Beside a picking cart's tray, this housing holds a display and an emergency stop button where a standing picker sees and reaches them. Datum: the upright back plate's face on the tray's side, at the level of the plate it stands on; u outward, y along the cart, z up, in mm.

- Back plate: 181 long, up to z = 98.5. Its two end tabs have M4 threads at u = 16, z = 23 and 65, facing outward at y = ±90.5.
- Plate below: ends at u = 35. Cables come up at y = 0, through a grommet 30 across at u = 14. The back plate's two feet lie on the plate at y = ±25 to ±65, out to u = 23.
- Display: body 40 x 126 x 12 deep, bezel 48 x 156, M3 screws 142 apart. It faces up and toward the picker.
- Stop button: 22.3 mm hole, 20 deep behind the panel, on the aisle side; it will be struck hard.
- Nothing, button included, beyond u = 90.
- Must open for repair with hand tools. 200 yearly.

Striking the button is the load that matters, so the button's panel must not be a loose flap. I make the outer face the root of the folding: top, both ends and two 10 mm returns at the bottom all hang on it and stiffen it on every side. That lets 1.5 mm aluminium serve.

The outer face leans out from u = 35 at the bottom to u = 60 at z = 79. This gives the top a depth of 64 mm, enough for the 48 mm bezel, on a base only 35 mm deep. The top slopes 20 degrees toward the picker and has a 41 x 127 mm window, with pressed-in M3 nuts for the display.

The button's hole sits low in the outer face, clear of the display's body. A 36 mm gap between the bottom returns lets the cables in. Four screws through the ends hold the hood to the back plate, so it comes off with display and button in place. It is laser cut and needs no tool of its own.

The model, in CadQuery:

```python
"""Console. The hood that carries display and stop button. Top, return and both ends hang on the leaning outer face, and stiffen it against a blow on the button.
Drawn from the cart's origin: the brief's u is -232 - x, its y is the same, and its z = 0 lies at z = 693."""

from math import sqrt, tan
import cadquery as cq

SKIN = 1.5
BEND = 2 * SKIN  # outside radius
DECK_TOP = 400
DECK = 3
PLATE_TOP = DECK_TOP - DECK
PILLAR_LONG = 184
PILLAR_HIGH = 292
PILLAR_TOP = PLATE_TOP + PILLAR_HIGH
CAP = 4
TRAY_LOW = PILLAR_TOP + CAP
CONSOLE = [(-232, TRAY_LOW), (-267, TRAY_LOW), (-292, 772), (-232, 794)]  # section: x, z
CONSOLE_HALF = PILLAR_LONG / 2
CONSOLE_TAB = (702, 772)
CONSOLE_SCREW_X = -248
CONSOLE_RETURN = 10
CONSOLE_NOTCH = (36, 14)
DISPLAY_BODY = (40, 126)
DISPLAY_SCREW = 71
PANEL_HOLE = 22.3
CLEAR = {3: 3.4, 4: 4.5, 5: 5.5, 6: 6.6, 8: 9}
CLINCH_HOLE = {3: 4.2, 4: 5.4, 5: 6.4, 6: 8.7}  # no sheet is tapped: each screw runs right through a hardened clinch nut, which bears more than the screw
X = cq.Vector(1, 0, 0)
Y = cq.Vector(0, 1, 0)
SIDES = (1, -1)


def prism(section, low, high):
    """A section in x and z, extruded from y = low to y = high."""
    return (
        cq.Workplane("XZ", origin=(0, high, 0))
        .polyline([(p.x, p.z) for p in section])
        .close()
        .extrude(high - low)
    )


def flange(start, corner, end, low, high):
    """A bent strip of sheet whose outer face runs from start round corner to end."""
    a, b = (start - corner).normalized(), (end - corner).normalized()
    inner = corner + (a + b) * (SKIN / a.cross(b).Length)
    start_in = (b - a * a.dot(b)).normalized() * SKIN
    end_in = (a - b * a.dot(b)).normalized() * SKIN
    middle = Y * ((low + high) / 2)
    return (
        prism([start, corner, end, end + end_in, inner, start + start_in], low, high)
        .edges(cq.selectors.NearestToPointSelector((corner + middle).toTuple()))
        .fillet(BEND)
        .edges(cq.selectors.NearestToPointSelector((inner + middle).toTuple()))
        .fillet(SKIN)
    )


def console_face(k, share):
    """A place on one of the console's long faces; its y runs along the cart."""
    a, b = (cq.Vector(x, 0, z) for x, z in CONSOLE[k:k + 2])
    return cq.Plane(origin=a + (b - a) * share, xDir=b - a, normal=(b - a).cross(Y))


HOOD_SCREWS = [(CONSOLE_SCREW_X, z) for z in (CONSOLE_TAB[0] + 14, CONSOLE_TAB[1] - 14)]
CONSOLE_STOP, DISPLAY_AT = console_face(1, 0.3), console_face(2, 0.5)
DISPLAY_SCREWS = [(0, s * DISPLAY_SCREW) for s in SIDES]

heel, toe, brow, ridge = (cq.Vector(x, 0, z) for x, z in CONSOLE)
rise = (brow - toe).normalized()
slope = (ridge - brow).normalized()
inward = Y.cross(rise)

# leaning outer face, with the bends to both ends
bottom = toe + rise * (BEND * tan((rise * -1).getAngle(X) / 2))
top = brow - rise * (BEND * tan(rise.getAngle(slope) / 2))
flat = CONSOLE_HALF - BEND
c = sqrt(0.5)
face = (
    cq.Workplane(cq.Plane(origin=bottom, xDir=Y * -1, normal=rise))
    .moveTo(-flat, 0)
    .lineTo(flat, 0)
    .threePointArc((flat + BEND * c, BEND - BEND * c), (flat + BEND, BEND))
    .lineTo(flat + SKIN, BEND)
    .threePointArc((flat + SKIN * c, BEND - SKIN * c), (flat, SKIN))
    .lineTo(-flat, SKIN)
    .threePointArc((-flat - SKIN * c, BEND - SKIN * c), (-flat - SKIN, BEND))
    .lineTo(-flat - BEND, BEND)
    .threePointArc((-flat - BEND * c, BEND - BEND * c), (-flat, 0))
    .close()
    .extrude((top - bottom).Length)
)

# top, return and ends
middle = (toe + brow) * 0.5
roof = flange(middle, brow, ridge, -CONSOLE_HALF + 3.5, CONSOLE_HALF - 3.5)
lip = flange(middle, toe, toe + X * CONSOLE_RETURN, CONSOLE_NOTCH[0] / 2, CONSOLE_HALF - 5)
end = prism(
    [toe + X * (BEND / X.dot(inward)), brow + slope * (BEND / slope.dot(inward)), ridge, heel],
    CONSOLE_HALF - SKIN,
    CONSOLE_HALF,
)
hood = (
    face.union(roof)
    .union(lip)
    .union(lip.mirror("XZ"))
    .union(end)
    .union(end.mirror("XZ"))
)

# display opening and its screws
window = cq.Sketch().rect(DISPLAY_BODY[0] + 1, DISPLAY_BODY[1] + 1).vertices().fillet(2)
hood = hood.cut(cq.Workplane(DISPLAY_AT).placeSketch(window).extrude(4, both=True))
hood = hood.cut(
    cq.Workplane(DISPLAY_AT).pushPoints(DISPLAY_SCREWS).circle(CLINCH_HOLE[3] / 2).extrude(10, both=True)
)

# hood screws, through both ends
hood = hood.cut(
    cq.Workplane("XZ").pushPoints(HOOD_SCREWS).circle(CLEAR[4] / 2).extrude(CONSOLE_HALF + 1, both=True)
)

# stop button
hood = hood.cut(cq.Workplane(CONSOLE_STOP).circle(PANEL_HOLE / 2).extrude(4, both=True))

result = hood
```
